- Needed: 100,000 a year, one for each two-wheeled mouse toy. The part trails on the floor as the toy's third support, and glows in colour.
- Datum: inner face of the body's rear wall, y forward. The axle is at y 14.7, 18 mm above the floor.
- The wall is 2.8 mm thick with a 3.1 mm hole, whose axis runs along y and crosses the axle's. In its inner face is a slot 5.1 x 2.1 mm, 0.7 mm deep, wide side level.
- The wall splits through the hole, so the part is laid in.
- A steel stop faces the wall at y 2.1, in a recess 6.9 mm across. A 5 mm bore leads on to coloured emitters on a board at y 4.35.
- Room outside: 50 mm behind the wall, 28 mm to either side.
- Loads: a cat's pull of 50 N, pushes from behind, and 2.3 mN m of drive reaction about the axle at a start on a rug.
- It must not hurt a cat that bites it, and must look like a mouse's tail.

It has to be soft, clear and hard to pull out. Clear TPU moulds in one shot and carries light from the root to the tip.

The tail is 3 mm thick: 50 N over 7.1 mm² is 7 MPa. A head 6.6 mm across and 2 mm thick lies between wall and stop, so it takes both pull and push. Because it is soft, the pull needs a test. A 5 x 2 mm key fills the slot and keeps the curve level. The root runs on past the head, to 0.95 mm from the emitters' board.

Outside, the tail bends 45° to one side in two arcs and ends 41 mm behind the wall. Its tip then rests on the floor with the body tilted about 18°. The reaction presses it down with 2.3 / 52 = 0.04 N, under which it will bend somewhat. The curve lies in one plane, where the mould parts.

CAD program (OpenSCAD, mm):

```openscad
/*
Tail. A soft, clear light guide. Its head lies inside the body's rear wall, and a key in that wall sets the plane of its curve.

The origin is on the axle, so the wall's inner face is at y = -14.7.
*/

$fn = 96;
eps = 0.01;

PLAY = 0.05;  // between parts that lie against each other
LEAD = 0.3;  // lead-in chamfers
TAIL_BOSS_Y = -17.5;
ROOM_REAR_Y = -14.7;
TAIL_D = 3;
TAIL_BENDS = [[15, 10], [48, 35]];  // radius, sweep
TAIL_END = 12.3;
HEAD_D = 6.6;
HEAD_T = 2;
TAIL_KEY_W = 5;
TAIL_KEY_H = 2;
TAIL_KEY_L = 0.7;
TAIL_ROOT_Y = -11.3;
HEAD_Y = ROOM_REAR_Y + PLAY;

// Unit vectors along the path and towards the inside of its bends,
// where a is the angle turned from -y towards -x.
function along(a) = [-sin(a), -cos(a)];
function inward(a) = [-cos(a), sin(a)];

// Stations [point, angle] through the bends from i on, then the straight end.
function bends(p, a, i = 0) =
    i == len(TAIL_BENDS)
        ? [[p + TAIL_END * along(a), a]]
        : let (
              radius = TAIL_BENDS[i][0],
              sweep = TAIL_BENDS[i][1],
              centre = p + radius * inward(a),
              end = a + sweep
          )
          concat(
              [for (k = [1 : sweep]) [centre - radius * inward(a + k), a + k]],
              bends(centre - radius * inward(end), end, i + 1)
          );

function tail_path() = concat(
    [[[0, TAIL_ROOT_Y], 0], [[0, TAIL_BOSS_Y], 0]],
    bends([0, TAIL_BOSS_Y], 0)
);

// A round rod along a list of stations.
module rod(d, path) {
    n = $fn;
    last = len(path) - 1;
    points = [
        for (s = path, j = [0 : n - 1])
            let (t = 360 * j / n, q = s[0] + d / 2 * cos(t) * inward(s[1]))
            [q[0], q[1], d / 2 * sin(t)]
    ];
    sides = [
        for (i = [0 : last - 1], j = [0 : n - 1])
            let (k = (j + 1) % n)
            [i * n + j, i * n + k, (i + 1) * n + k, (i + 1) * n + j]
    ];
    polyhedron(
        points,
        concat(
            [[for (j = [n - 1 : -1 : 0]) j]],
            sides,
            [[for (j = [0 : n - 1]) last * n + j]]
        ),
        convexity = 4
    );
}

module head() {
    r = HEAD_D / 2;
    rotate([-90, 0, 0])
        rotate_extrude()
            polygon([
                [0, HEAD_Y],
                [r - LEAD, HEAD_Y],
                [r, HEAD_Y + LEAD],
                [r, HEAD_Y + HEAD_T - LEAD],
                [r - LEAD, HEAD_Y + HEAD_T],
                [0, HEAD_Y + HEAD_T]
            ]);
}

module key() {
    translate([0, HEAD_Y + eps, 0])
        rotate([90, 0, 0])
            linear_extrude(TAIL_KEY_L + eps)
                offset(r = LEAD)
                    square([TAIL_KEY_W - 2 * LEAD, TAIL_KEY_H - 2 * LEAD], center = true);
}

module tail() {
    union() {
        rod(TAIL_D, tail_path());
        head();
        key();
    }
}

tail();
```
